Two links tilt this part about a ball pivot to swing a scented card below it. From the ball's centre, the links' eyes (7.9 mm spherical seats, 11 mm across, 4 mm thick) sit 42 mm behind, 12 mm below and 32.2 mm to each side; they tilt 46° one way and 22° the other. The ball is glued on from above: its seat, 6.2 mm wide with flats 5.1 mm apart facing sideways, opens 4.1 mm below the centre and ends at 0.1 mm. A 3 mm rod on the vertical axis reaches up to that end and takes 5 N sideways, 61 mm below the centre. A nut 9 mm high with a 10.5 mm mouth must first slip over the neck and lie clear of the ball's seat. Each link pushes or pulls 14 N with its drive stalled in mid-travel; 100 a year.

A U shape reaches all three points: a crossbar under the pivot and two arms running back. The crossbar is 8 x 3.7 mm. Two stalled links twist each half with 13.4 x 42 = 563 N mm, about 21 MPa of shear, besides 17 MPa of bending. Both peak on the same faces and together make √(17² + 3 x 21²) = 40 MPa. Solid PETG yields at 45 to 50 MPa along its layers, so the crossbar bears such a stall with little to spare. The arms deepen to 6.2 mm behind the crossbar.

The neck is one piece with the yoke, and the rod is glued through crossbar, neck and stem. The finger's moment thus bypasses the ball's bond. The nut passes the 8.6 mm foot.

Each link ball is 7.5 mm on a 3 mm neck, at about 14 x 4 / 2.65 = 21 MPa. The necks are offset 0.4 mm inward and 0.7 mm down, because the eyes tilt unequally, and the arm ends are dished to clear them.

It is printed solid in PETG, lying on the arms, so layers run along the link necks. Flats under the balls rest on the bed; the crossbar needs supports.

The model, in OpenSCAD:

```openscad
// Yoke. Origin: the crossbar's underside, on the pivot's axis. One half is built and mirrored; the pivot's neck is part of it and holds the rod.

$fn = 96;
eps = 0.01;

GLUE_GAP = 0.1;  // a side, in glued seats
RUN_GAP = 0.2;  // radial, in ball seats
LEAD_IN = 0.4;
SMALL_LEAD_IN = 0.3;  // on thin walls
OVERCUT = 0.1;  // how far a shape reaches into the one it meets
SERVO_Y = 24.3;
SERVO_Z = 42.4;
PIVOT_X = 64.5;
PIVOT_Z = 74.7;
BALL_D = 11.4;
NECK_D = 6;
NECK_R = 3;  // blend into the ball
NECK_FOOT_D = 8.6;
NECK_FOOT_H = 0.4;  // above the yoke
NECK_TOP = BALL_D / 2 * sqrt(1 - pow((NECK_D / 2 + NECK_R) / (BALL_D / 2 + NECK_R), 2));  // below the ball's centre, where the blend meets it
STEM_FLATS = 5;  // the neck runs on into the ball as a stem with two flats
CRANK_R = 13.4;
JOINT_D = 7.5;  // the two link balls
TAIL_NECK_D = [3, 3.8];  // of the yoke's balls: at the ball, at the arm
TAIL_NECK_OFF = [0.4, 0.7];  // inward and down, since the upper eyes tilt 46 degrees one way and 22 the other
JOINT_X = 22.5;
LINK_L = 21;
LINK_T = 4;
EYE_D = 11;
YOKE_W = 70;
YOKE_T = 3.7;
YOKE_BAR = 8;
YOKE_ARM_W = 5.6;
YOKE_ARM_H = 6.2;
YOKE_TAIL = 37;  // behind the pivot
YOKE_TAIL_R = 1.2;
YOKE_OUTER_R = 7.5;
YOKE_INNER_R = 10;
YOKE_BOSS_D = 10;
YOKE_BLEND_R = 36;
YOKE_STEP = [6.3, 10.7];  // behind the pivot: where the deeper arms begin, and reach their depth
YOKE_COVE_R = 1.9;
LOWER_Y = SERVO_Y + CRANK_R;
UPPER_Y = (YOKE_W - YOKE_ARM_W) / 2;
UPPER_Z = SERVO_Z + sqrt(pow(LINK_L, 2) - pow(LOWER_Y - UPPER_Y, 2));
YOKE_TOP = UPPER_Z + YOKE_ARM_H / 2;
YOKE_Z = YOKE_TOP - YOKE_T;  // underside of the crossbar
ROD_D = 3;
ROD_L = 61;  // with the end that is glued in the yoke's neck
ROD_TIP_Z = 13.6;
ROD_TOP = ROD_TIP_Z + ROD_L;
ROD_RECESS_D = 7.6;
ROD_RECESS = 1.2;

outer = YOKE_W / 2;
inner = YOKE_W / 2 - YOKE_ARM_W;
bar = YOKE_BAR / 2;
drop = YOKE_ARM_H - YOKE_T;
joint = [JOINT_X - PIVOT_X, UPPER_Y, UPPER_Z - YOKE_Z];
step = 2 * atan(drop / (YOKE_STEP[1] - YOKE_STEP[0]));
step_r = (YOKE_STEP[1] - YOKE_STEP[0]) / sin(step) - YOKE_COVE_R;  // rounds the step's lower edge
sweep_r = norm([EYE_D, LINK_T]) / 2 + RUN_GAP;
centre = PIVOT_Z - YOKE_Z;
stem_top = ROD_TOP - GLUE_GAP - YOKE_Z;
hole = ROD_D / 2 + GLUE_GAP;
blend_r = NECK_D / 2 + NECK_R;
waist = centre - NECK_TOP * (1 + 2 * NECK_R / BALL_D);
shoulder = centre - NECK_TOP;
foot = YOKE_T + NECK_FOOT_H;

function arc(c, r, from, to, n = 24) =
    [for (i = [0:n]) let (a = from + (to - from) * i / n) c + r * [cos(a), sin(a)]];

module plan() {
    difference() {
        hull() {
            translate([-YOKE_TAIL - 1, -outer]) square([1, YOKE_W]);
            for (s = [-1, 1])
                translate([bar - YOKE_OUTER_R, s * (outer - YOKE_OUTER_R)]) circle(YOKE_OUTER_R);
        }
        hull() {
            translate([-YOKE_TAIL - 2, -inner]) square([1, 2 * inner]);
            for (s = [-1, 1])
                translate([-bar - YOKE_INNER_R, s * (inner - YOKE_INNER_R)]) circle(YOKE_INNER_R);
        }
    }
    boss();
}

// round the pivot, blended into the crossbar's sides
module boss() {
    r = YOKE_BOSS_D / 2;
    x = bar + YOKE_BLEND_R;
    y = sqrt(pow(r + YOKE_BLEND_R, 2) - x * x);
    circle(r);
    difference() {
        square([2 * r * x / (r + YOKE_BLEND_R), 2 * y], center = true);
        for (sx = [-1, 1], sy = [-1, 1])
            translate([sx * x, sy * y]) circle(YOKE_BLEND_R, $fn = 360);
    }
}

// the arms step down to a deeper section
module side() {
    polygon(concat(
        arc([-YOKE_STEP[0], -YOKE_COVE_R], YOKE_COVE_R, 90, 90 + step),
        arc([-YOKE_STEP[1], step_r - drop], step_r, 270 + step, 270),
        arc([YOKE_TAIL_R - YOKE_TAIL, YOKE_TAIL_R - drop], YOKE_TAIL_R, 270, 180),
        arc([YOKE_TAIL_R - YOKE_TAIL, YOKE_T - YOKE_TAIL_R], YOKE_TAIL_R, 180, 90),
        [[YOKE_BAR, YOKE_T], [YOKE_BAR, 0]]
    ));
}

// the space between the deeper arms, which are coved into the crossbar's corner
module section() {
    polygon(concat(
        [[inner, -YOKE_ARM_H]],
        arc([inner - YOKE_COVE_R, -YOKE_COVE_R], YOKE_COVE_R, 0, 90),
        arc([YOKE_COVE_R - inner, -YOKE_COVE_R], YOKE_COVE_R, 90, 180),
        [[-inner, -YOKE_ARM_H]]
    ));
}

module body() {
    difference() {
        intersection() {
            linear_extrude(2 * YOKE_ARM_H, center = true) plan();
            rotate([90, 0, 0]) linear_extrude(YOKE_W + 2, center = true) side();
        }
        translate([-bar - YOKE_INNER_R, 0, 0])
            rotate([90, 0, 90])
                linear_extrude(bar + YOKE_INNER_R - YOKE_STEP[0]) section();
    }
}

// link ball, flatted flush with the arm's outer side
module link_ball() {
    intersection() {
        translate(joint) sphere(d = JOINT_D);
        // a flat under each ball lies on the printer's bed
        translate([joint[0] - JOINT_D, outer - 2 * JOINT_D, -drop]) cube(2 * JOINT_D);
    }
    translate(joint - [0, TAIL_NECK_OFF[0], TAIL_NECK_OFF[1]])
        rotate([0, 90, 0])
            rotate_extrude()
                polygon([
                    [0, LINK_T / 2],
                    [TAIL_NECK_D[0] / 2, LINK_T / 2],
                    [TAIL_NECK_D[0] / 2, LINK_T],
                    [TAIL_NECK_D[1] / 2, sweep_r + OVERCUT],
                    [0, sweep_r + OVERCUT]
                ]);
}

// the pivot's neck
module neck() {
    rotate_extrude()
        polygon(concat(
            [[0, shoulder]],
            arc([blend_r, waist], NECK_R,
                180 - asin((shoulder - waist) / NECK_R),
                180 + asin((waist - foot) / NECK_R), 48),
            [
                [NECK_FOOT_D / 2, foot],
                [NECK_FOOT_D / 2, YOKE_T - eps],
                [0, YOKE_T - eps]
            ]
        ));
}

// stem in the ball
module stem() {
    h = stem_top - shoulder + eps;
    translate([0, 0, shoulder - eps])
        intersection() {
            hull() {
                cylinder(d = NECK_D, h = h - SMALL_LEAD_IN);
                cylinder(d = NECK_D - 2 * SMALL_LEAD_IN, h = h);
            }
            hull() {
                translate([-BALL_D / 2, -STEM_FLATS / 2, 0])
                    cube([BALL_D, STEM_FLATS, h - SMALL_LEAD_IN]);
                translate([-BALL_D / 2, SMALL_LEAD_IN - STEM_FLATS / 2, 0])
                    cube([BALL_D, STEM_FLATS - 2 * SMALL_LEAD_IN, h]);
            }
        }
}

// seat of the rod, through crossbar, neck and stem
module rod_seat() {
    rotate_extrude()
        polygon([
            [0, -eps],
            [ROD_RECESS_D / 2, -eps],
            [ROD_RECESS_D / 2, ROD_RECESS],
            [hole + LEAD_IN, ROD_RECESS],
            [hole, ROD_RECESS + LEAD_IN],
            [hole, ROD_RECESS + centre],
            [0, ROD_RECESS + centre]
        ]);
}

difference() {
    union() {
        difference() {
            body();
            // the arm's end is dished for the tilting eye
            for (m = [0, 1])
                mirror([0, m, 0]) translate(joint) sphere(sweep_r);
        }
        for (m = [0, 1])
            mirror([0, m, 0]) link_ball();
        neck();
        stem();
    }
    rod_seat();
}
```
